- Focus knob for a microscope, one on each side. The right one also houses a reduction gear. 4,000 a year.
- Datum: the outer face of a metal hub, 48 mm across and 4 mm thick, that carries the knob. Outward is positive.
- The hub has three M3 threads on a 17.5 mm radius, at 75, 180 and 285 degrees from a gear pin. The screws are M3 x 25.
- The 3 mm pin stands 12.6 mm off the axis, reaches 19.3 mm, and needs a bearing at its outer end.
- Gears turn within 22.4 mm of the axis, up to 12.9 mm (13.5 at the pin, 15.7 on the axis).
- A second, hollow knob's 7.1 mm stem passes through the middle. Its scale, 49.6 mm across, starts at 20.3 mm and needs an index.
- A 56 mm ring on the frame ends at -4.5 mm.
- Torque up to 1 N m; ethanol wipes.

This is a grip and a gear housing in one, so I make it a cup, moulded in ABS. It slips over the hub with about 0.1 mm all round and ends 0.3 mm from the ring on the frame.

The grip tapers from 54.5 to 50.5 mm and has 64 flutes, 0.6 mm deep, that run along the pull of the mould. Inside, the wall leaves the gears about 0.4 mm at their widest point. The end wall is 2 mm thick.

Three hollow posts carry the screws down to the hub. At 1 N m each takes 1,000 / (3 x 17.5) = 19 N sideways. Their pads stand 1.4 mm proud of the end face, inside the hollow second knob, so that an M3 x 25 screw enters the 4 mm hub by 3.8 mm.

A small boss with a 3.15 mm bore supports the gear pin. Its cone-shaped mouth finds the pin when the knob is pushed on. A notch in the rim is the index.

CAD program (build123d, mm):

```python
"""Coarse knob. Z points outward from its open rim; the hub's outer face, the datum of the brief, is at z = 4.2, and the gear pin lies toward +X."""

from functools import cache
from math import cos, radians, sin
from build123d import *

CUT = Mode.SUBTRACT
DOWN = (0, 0, -1)
COARSE = {1.6: 0.35, 2: 0.4, 2.5: 0.45, 3: 0.5, 4: 0.7}  # metric thread pitches
FINE_MODULE, FINE_SMALL, FINE_LARGE = 0.4, 16, 47  # module and teeth; with a 79-tooth ring gear behind the hub, four stages give 126 to 1, 0.2 mm of focus a turn
PLANET_R = FINE_MODULE * (FINE_SMALL + FINE_LARGE) / 2
HUB_T = 4


def polar(r, angle):
    return r * cos(radians(angle)), r * sin(radians(angle))


def drilled(d, depth, along, points, **more):
    return [dict(at=tuple(p), along=tuple(along), d=d, depth=depth, **more) for p in points]


def tapped(d, depth, along, points):
    return drilled(d - COARSE[d], depth + 2 * COARSE[d], along, points, tap=d, tap_depth=depth)


HUB_SCREWS = tapped(3, HUB_T + 1, DOWN, [(*polar(17.5, a), HUB_T) for a in (75, 180, 285)])


def polygon(points, r=0):
    with BuildSketch() as sketch:
        Polygon(*points, align=None)
        if r:
            fillet(sketch.vertices(), r)
    return sketch.sketch


def prism(outline, z0, z1, plane=Plane.XY, taper=0, mode=Mode.ADD):
    """Extrudes a sketch, or the polygon through some points, from z0 to z1 over the plane."""
    sketch = polygon(outline) if isinstance(outline, list) else outline
    return extrude(plane.offset(z0) * sketch, abs(z1 - z0), plane.z_dir * (1 if z1 > z0 else -1), taper=taper, mode=mode)


def rectangle(x0, x1, y0, y1, r=0):
    return polygon([(x0, y0), (x1, y0), (x1, y1), (x0, y1)], r)


def tapered(first, z0, second, z1, plane=Plane.XY, mode=Mode.ADD):
    return loft([plane.offset(z0) * first, plane.offset(z1) * second], ruled=True, mode=mode)


def disc(d, at=(0, 0)):
    with BuildSketch() as sketch, Locations(at):
        Circle(d / 2)
    return sketch.sketch


def spin(*profile, mode=Mode.ADD):
    """Revolves (diameter, z) points about Z."""
    return revolve(Plane.XZ * polygon([(d / 2, z) for d, z in profile]), Axis.Z, mode=mode)


@cache
def turned(*profile, edge=0.2):
    """A round piece from (diameter, z) or (diameter, z, radius) points; its square outer edges are broken."""
    points = [Vector(p[0] / 2, p[1]) for p in profile]
    face = polygon(points).face()

    def square(k):
        a, b = points[k - 1] - points[k], points[(k + 1) % len(points)] - points[k]
        return (a + b).X < 0 and abs(a.dot(b)) < 1e-6 and min(a.length, b.length) > 2.6 * edge and face.is_inside(points[k] + (a.normalized() + b.normalized()) / 50)

    with BuildPart() as piece:
        with BuildSketch(Plane.XZ) as section:
            add(face)
            corners = [section.vertices().sort_by_distance(p)[0] for k, p in enumerate(points) if edge and len(profile[k]) == 2 and square(k)]
            if corners:
                chamfer(corners, edge)
            for d, z, radius in (p for p in profile if len(p) == 3):
                fillet(section.vertices().sort_by_distance((d / 2, z))[0], radius)
        revolve(axis=Axis.Z)
    return piece.part


def fluted(d, count, depth):
    steps = [(0, 0), (0.4, 0), (0.7, depth)]
    return polygon([polar(d / 2 - sunk, (k + part) * 360 / count) for k in range(count) for part, sunk in steps])


KNOB_PAD = 25.4

with BuildPart() as knob:
    tapered(fluted(54.5, 64, 0.6), 0, fluted(50.5, 64, 0.6), 24)
    spin((0, 0), (48.25, 0), (48.15, HUB_T + 0.2), (47, HUB_T + 0.2), (45, 22), (11, 22), (10.8, 20), (7.6, 20), (7.7, 24), (0, 24), mode=CUT)
    tapered(*[v for z, half in ((21, 0.3), (24, 0.4)) for v in (Rot(0, 0, 175.5) * rectangle(24.6 - half, 27, -half, half), z)], mode=CUT)  # index of the fine scale
    prism(disc(6.2, (PLANET_R, 0)), 22, 17.9, taper=1)  # outer bearing of the planet pin
    add(Pos(PLANET_R, 0) * turned((0, 17.9), (4.3, 17.9), (3.15, 18.9), (3.15, 24), (0, 24), edge=0), mode=CUT)
    for hole in HUB_SCREWS:
        prism(disc(6.6, hole["at"][:2]), 22.5, HUB_T + 0.2, taper=0.6)
        prism(disc(6.6, hole["at"][:2]), 23.5, KNOB_PAD, taper=1)
        prism(disc(3.3, hole["at"][:2]), KNOB_PAD, HUB_T, taper=-0.55, mode=CUT)

result = knob.part
```
